A cat's ear in a bright colour stands on the head of a restaurant robot, where children will pull at it and a hand may push its tip with 100 N. It sits in a round-ended slot of the head's white plastic shell, 77.2 mm long and 10.2 mm wide, which opens into the hollow head. With the datum on the slot's middle plane, the slot runs from -40.1 to +37.1 mm along its length. It is cut down to 9 mm below the datum, clear through the head's wall, which is 2.5 mm thick. The wall's outside lies about 4 mm above the datum at the slot's -40.1 end, 9 mm above it in the middle and 1 mm below it at the other end. Inside, a boss for a 2.9 mm thread-forming screw faces rearward, 5 mm in front of the middle plane and 16 mm below the datum; the screw comes from behind. The ear should rise about 60 mm. Yearly need: 500.

A solid ear 10 mm thick would sink as it cools, so this one is a hollow cap with walls of 1.7 mm, moulded in orange ABS. It opens at its root, where the core draws out. It narrows from 77 x 10 mm at the root to 6 x 5.4 mm at the tip, 58 mm up, which shapes the ear and frees it from the mould. With a tip of 2.4 mm the core would have to end about 42 mm up: the top 16 mm would be solid and up to 4.9 mm thick, nearly three times the wall, and would sink too. So the ear is 6 mm thick at 42 mm and still 5.5 mm at 56 mm, and the core runs on up to 56 mm. The core is 2 mm thick at its end, since a thinner blade could bend as the plastic comes in, and leaves only 1.7 mm solid at the tip. It has the ear's own shape, set one wall in and one wall down, so that the edges keep their 1.7 mm where they slope steeply near the tip. Along the slopes they have up to 2.4 mm.

Pushed at the tip, the root bears 100 N × 64 mm = 6.4 N m. The hollow section has about 875 mm³, so the stress is 7 MPa there, and no more nearer the tip, low for ABS.

The root's lower edge has 0.08 mm of play all round in the slot, but it hangs below the head's wall. At the wall's outside the ear has already narrowed, and leaves about 0.3 mm at its flat faces. Ends that sloped in from the root on would leave 2 mm at one end and 1 mm at the other, and so would gape and not bond. So the ear's foot runs straight from the root to 5 mm above the datum, with 0.5° of draft, which leaves less than 0.2 mm at both ends. One smooth surface through the foot and the bend above it would bulge by up to 0.4 mm and jam in the slot, so the foot is a piece of its own in the model, and the cap starts from its upper edge. The ear is bonded in the slot with an adhesive that fills the 0.3 mm at its faces. Glue alone should not hold against children, so a tab 30 mm wide runs down from the front wall into the head and lies against the boss. Its 3.2 mm hole is drilled in a jig, since it lies across the mould's draw.

The part in FreeCAD (millimetres):

```python
"""Left ear: a hollow cap that grows along y, with a tab under its front wall. The origin is the datum; x runs along the slot, and z to the front."""

import math
import FreeCAD as App
import Part
from FreeCAD import Vector

EAR_WALL = 1.7
EAR_SCREW = -16
EAR_TAB = 30
EAR_ROWS = [(-6, -40, 37, 10), (5, -39.9, 36.9, 9.8), (14, -37.7, 34.2, 9.3), (23, -34.5, 30.3, 7.9), (32, -30.5, 25, 6.7), (42, -25, 18, 6), (50, -20, 11, 5.7), (56, -15, 4, 5.5), (58, -9, -3, 5.4)]  # height, from, to, thickness; the foot runs straight from the first row to the second, through the head's wall


def blend(points, t):
    """The point at t (0 to 1) of the cubic B-spline that these points steer; it starts and ends on the first and the last."""
    points = [points[0] * 2 - points[1], *points, points[-1] * 2 - points[-2]]
    k = min(int(t * (len(points) - 3)), len(points) - 4)
    u = t * (len(points) - 3) - k
    weights = ((1 - u) ** 3, 3 * u**3 - 6 * u**2 + 4, -3 * u**3 + 3 * u**2 + 3 * u + 1, u**3)
    return sum((p * (w / 6) for p, w in zip(points[k:k + 4], weights)), Vector())


def even_rings(lines, count):
    """Rings across the lines at even steps: a loft through uneven sections bulges."""
    fine = [[blend(line, k / 60) for line in lines] for k in range(61)]
    run = [0]
    for a, b in zip(fine, fine[1:]):
        run.append(run[-1] + sum((q - p).Length for p, q in zip(a, b)))
    rings = []
    for k in range(count):
        s = run[-1] * k / (count - 1)
        i = max(j for j in range(60) if run[j] <= s)
        t = (i + (s - run[i]) / (run[i + 1] - run[i])) / 60
        rings.append([blend(line, t) for line in lines])
    return rings


def ear_section(height, start, end, thick):
    r = thick / 2
    a, b = start + r, end - r
    return Part.Wire([
        Part.makeLine(Vector(a, height, -r), Vector(b, height, -r)),
        Part.Arc(Vector(b, height, -r), Vector(end, height, 0), Vector(b, height, r)).toShape(),
        Part.makeLine(Vector(b, height, r), Vector(a, height, r)),
        Part.Arc(Vector(a, height, r), Vector(start, height, 0), Vector(a, height, -r)).toShape(),
    ])


def ear_rows():
    """The root, and even rows from the foot's upper edge to the tip."""
    rings = even_rings([[Vector(row[k], row[0], row[3]) for row in EAR_ROWS[1:]] for k in (1, 2)], 16)
    return [EAR_ROWS[0]] + [(a.y, a.x, b.x, a.z) for a, b in rings]


def foot_and_cap(rows):
    """The straight foot between the first two rows, and the cap above it: one loft through both would bulge, and jam in the slot."""
    wires = [ear_section(*row) for row in rows]
    foot = Part.makeLoft(wires[:2], True, True)
    cap = Part.makeLoft(wires[1:], True, False, False, 8)
    return foot.fuse(cap)


def ear_room():
    """The core: the ear's own shape, one wall in and one wall down, so that its sloping edges and its tip keep their wall."""
    rows = [(h - EAR_WALL, a + EAR_WALL, b - EAR_WALL, t - 2 * EAR_WALL) for h, a, b, t in ear_rows()]
    return foot_and_cap(rows)


def tab_section(y, z, inset):
    """The tab's outline at y, centred on z and drawn in by the inset."""
    w, t = EAR_TAB / 2 - inset, EAR_WALL / 2 - inset
    return Part.makePolygon([Vector(-w, y, z - t), Vector(w, y, z - t), Vector(w, y, z + t), Vector(-w, y, z + t), Vector(-w, y, z - t)])


drilled = True

base, face = EAR_ROWS[0][0], EAR_ROWS[0][3] / 2
outside, room = foot_and_cap(ear_rows()), ear_room()
length = base - EAR_SCREW + 6
middle = face - EAR_WALL / 2
tab = Part.makeLoft([tab_section(base, middle, 0), tab_section(base - length, middle, length * math.tan(math.radians(0.55)))], True, True)
ear = outside.cut(room).fuse(tab).removeSplitter()
if drilled:
    ear = ear.cut(Part.makeCylinder(3.2 / 2, 20, Vector(0, EAR_SCREW, -10)))

result = ear
Part.show(result)
```
